A heavy tension spring hangs on a crank pin that makes one full turn each time a circuit breaker is charged and closed. The spring's eye must not rub on the pin. Design what goes between them; 1000 a year.

The hardened-and-tempered pin is 19.95 mm in diameter. Measured from the middle of the spring's wire, a 30 mm shoulder stands 5.6 mm inward and a circlip 7.6 mm outward. The wire is 9 mm thick, and the eye is 26.5 mm inside. The spring is hung first, and the part then goes in from the circlip's side.

The pull reaches 2.3 kN. Half a turn takes about 8 s, the rest about 50 ms. The eye must not wander off along the pin. Grease is renewed only at service.

The sleeve should stand still in the eye while the pin turns inside it, so the sliding happens on a smooth bore and not under a round wire. Phosphor bronze runs well on steel with little grease. Over the 13 mm length the pressure is 2300 / (20 × 13) = 9 MPa.

It is a plain turned part. The 26 mm outside just enters the 26.5 mm eye. A shallow round groove, 0.5 mm deep and slightly wider in radius than the wire, seats the eye; once the spring pulls, the wire lies in it and cannot creep sideways. That leaves 2.5 mm of wall under the wire.

The outer end has a 34 mm flange, 2 mm thick, which keeps the eye away from the circlip. The inner end has none, because it must pass through the eye during assembly. There is 0.2 mm of end play between shoulder and circlip.

The part in build123d (millimetres):

```python
"""Spring sleeve. It lies still in the closing spring's eye while the crank pin turns in it; z = 0 under the wire."""

from build123d import *

O = (0, 0)
THROW_PIN_D = 20
SLEEVE_D = 26
SLEEVE_HALF = 5.5
SLEEVE_GROOVE = 0.5
SLEEVE_FLANGE_D = 34
SLEEVE_FLANGE_T = 2
CLOSING_SPRING = (60, 9, 14, -10)
NECK_DEPTH = 0.2  # in wires: hook_neck's depth when it is given none; here SLEEVE_GROOVE sets it
CUT = Mode.SUBTRACT


def rounds(d, axis, start, end, *places, mode=Mode.ADD):
    """Cylinders along an axis, at places given by the other two coordinates."""
    k, turn = {"x": (0, (0, 90, 0)), "y": (1, (90, 0, 0)), "z": (2, (0, 0, 0))}[axis]
    with Locations(*[(*p[:k], (start + end) / 2, *p[k:]) for p in places or [O]]):
        Cylinder(d / 2, abs(end - start), rotation=turn, mode=mode)


def holes(d, axis, start, end, *places):
    rounds(d, axis, start, end, *places, mode=CUT)


def hook_neck(d, z, wire, depth=None):
    groove = 0.55 * wire
    with Locations((0, 0, z)):
        Torus(d / 2 - (depth or NECK_DEPTH * wire) + groove, groove, mode=CUT)


with BuildPart() as sleeve:
    rounds(SLEEVE_D, "z", -SLEEVE_HALF, SLEEVE_HALF)
    rounds(SLEEVE_FLANGE_D, "z", SLEEVE_HALF, SLEEVE_HALF + SLEEVE_FLANGE_T)
    holes(THROW_PIN_D, "z", -SLEEVE_D, SLEEVE_D)
    hook_neck(SLEEVE_D, 0, CLOSING_SPRING[1], SLEEVE_GROOVE)

result = sleeve.part
```
